The bell-shaped ABS skirt of a robot is lowered over its base, and four of these parts, fixed inside it, must centre its hem on the round chassis plate. Heights are from the floor and radii from the robot's upright axis. The chassis has a radius of 254 mm and lies between 100 and 104 mm. The skirt's inner wall has a radius of 263 mm at a height of 60, 264.5 at 92 and 265.6 at 124. The hem must stay free to slide up and down, since the skirt hangs from the waist, and it comes down slightly off centre. Someone pushing against it may load one part with 90 N. They must be fixed without marking the outside. 1600 a year.

A fin on edge is enough, cut from 8 mm ABS sheet on a router, so that the whole shape is one flat outline. A laser would melt the edges that must bond and slide, and burn off hydrogen cyanide from the ABS. ABS bonds well to the ABS skirt, and no screw shows outside.

The outer edge follows the wall's curve over 64 mm, less 0.15 for the adhesive. That gives about 510 mm² of bond, which 90 N loads with under 0.2 MPa. The inner edge stands upright at 254.5 mm, half a millimetre off the chassis, from 86 to 124 mm. The rim at 100 to 104 therefore has room to slide both ways.

Below 86 mm the edge slopes back toward the wall by about 5 mm over 26. This lead-in catches the rim when the skirt comes down off centre. Against the 4 mm rim, 90 N presses with about 3 MPa.

The part in FreeCAD (millimetres):

```python
"""Skirt block."""

import math
import FreeCAD as App
import Part
from FreeCAD import Vector

FIGURE = [
    (10, -262, 262, 262, 2), (60, -266, 266, 266, 2), (150, -269, 269, 269, 2), (300, -255, 253, 259, 2),
    (450, -233, 229, 238, 2), (600, -204, 196, 205, 2), (750, -166, 153, 161, 2), (870, -127, 108, 120, 2),
    (940, -103, 84, 100, 2.1), (990, -94, 74, 93, 2.3), (1040, -98, 72, 97, 2.7), (1110, -124, 79, 113, 3.7),
    (1180, -149, 85, 126, 4.2), (1232, -157, 70, 132, 4.2), (1262, -154, 44, 120, 3.3), (1284, -145, 15, 86, 2.5),
    (1303, -131, -12, 54, 2.1), (1320, -118, -28, 39, 2), (1338, -114, -30, 36, 2), (1351, -118, -20, 39, 2),
    (1365, -128, 0, 47, 2), (1400, -149, 17, 64, 2), (1440, -166, 26, 79, 2), (1478, -171, 26, 84, 2),
    (1512, -161, 15, 76, 2), (1538, -138, -7, 56, 2), (1554, -104, -34, 29, 2), (1560, -72, -62, 5, 2),
]
WAIST_Z = 990
NECK_Z = 1322
WALL = 3
BOND = 0.15
ARM_LEAN = 20
SLEEVE_X = -19
SLEEVE_Z = 1145
SHOULDER_Z = 1220
SHOULDER_X = SLEEVE_X - (SHOULDER_Z - SLEEVE_Z) * math.tan(math.radians(ARM_LEAN))
SEAM_TILT = math.degrees(math.atan2(-SHOULDER_X, SHOULDER_Z - WAIST_Z))
HEAD_SEAM_X = (WAIST_Z - NECK_Z) * math.tan(math.radians(SEAM_TILT))  # the shells are formed in halves, which meet on the widest line
CHASSIS_R = 254
BLOCK_PLAY = 0.5
BLOCK_T = 8
BLOCK_Z = (60, 124)
BLOCK_LEAD = 26


def flow(rows):
    """A row for each s from 0 to 1, on curves that pass through the given rows and never overshoot them."""
    steps = [math.dist(a[:-1], b[:-1]) for a, b in zip(rows, rows[1:])]
    rates = [[(v - u) / h for u, v in zip(a, b)] for a, b, h in zip(rows, rows[1:], steps)]
    means = [[2 * p * q / (p + q) if p * q > 0 else 0 for p, q in zip(a, b)] for a, b in zip(rates, rates[1:])]
    slopes, whole = [rates[0], *means, rates[-1]], sum(steps)

    def row(s):
        s, k = s * whole, 0
        while k < len(steps) - 1 and s > steps[k]:
            s, k = s - steps[k], k + 1
        t, h = s / steps[k], steps[k]
        return [(1 + 2 * t) * (1 - t) ** 2 * a + t * (1 - t) ** 2 * h * p + t * t * (3 - 2 * t) * b + t * t * (t - 1) * h * q
                for a, b, p, q in zip(rows[k], rows[k + 1], slopes[k], slopes[k + 1])]
    return row


def oval(turn, fullness):
    """Flatter than an ellipse where a half shell's crown lies, and round at the seam, so that it leaves its tool."""
    across = math.sin(turn)
    return math.copysign(math.sqrt(1 - abs(across) ** fullness), math.cos(turn)), across


def solve(rising, value, low=0.0, high=1.0):
    """Where a rising function takes a value."""
    for _ in range(40):
        middle = (low + high) / 2
        low, high = (middle, high) if rising(middle) < value else (low, middle)
    return low


def seam_x(z):
    """The widest line: upright on skirt and head, leaning back through the shoulders between them."""
    return max(HEAD_SEAM_X, min(0, (WAIST_Z - z) * math.tan(math.radians(SEAM_TILT))))


def trunk(rows):
    """The surface through level sections, as a point for each s along it and each turn round it."""
    row = flow(rows)

    def point(s, turn):
        z, back, front, half, fullness = row(s)
        u, v = oval(turn, fullness)
        seam = seam_x(z)
        return Vector(seam + u * (front - seam if u > 0 else seam - back), v * half, z)
    return point


figure = trunk(FIGURE)


def outward(surface, s, turn, step=0.002):
    round_it = surface(s, turn + 0.01) - surface(s, turn - 0.01)
    out = round_it.cross(surface(s + step, turn) - surface(s - step, turn))
    out.normalize()
    return out


def level(z):
    return solve(lambda s: figure(s, 0).z, z)


def on_figure(y, z, front=True, inset=0.0):
    """A place on the figure's front or back."""
    s = level(z)
    turn = solve(lambda t: figure(s, t).y, y, -math.pi / 2, math.pi / 2)
    turn = turn if front else math.pi - turn
    return figure(s, turn) - outward(figure, s, turn) * inset


def skirt_block_outline():
    """In radius and height: a fin on the skirt's wall. It centres the hem on the chassis' rim, and is free to slide up and down it."""
    low, high = BLOCK_Z
    wall = [Vector(on_figure(0, z, inset=WALL + BOND).x, z, 0) for z in (low, (low + high) / 2, high)]
    arc = Part.Arc(*wall).toShape()
    lines = Part.makePolygon([
        wall[-1],
        Vector(CHASSIS_R + BLOCK_PLAY, high, 0),
        Vector(CHASSIS_R + BLOCK_PLAY, low + BLOCK_LEAD, 0),
        Vector(wall[0].x - 3, low, 0),
        wall[0],
    ])
    return Part.Face(Part.Wire([arc] + lines.Edges))


outline = skirt_block_outline()
thickness = BLOCK_T

result = outline.extrude(Vector(0, 0, thickness))
Part.show(result)
```
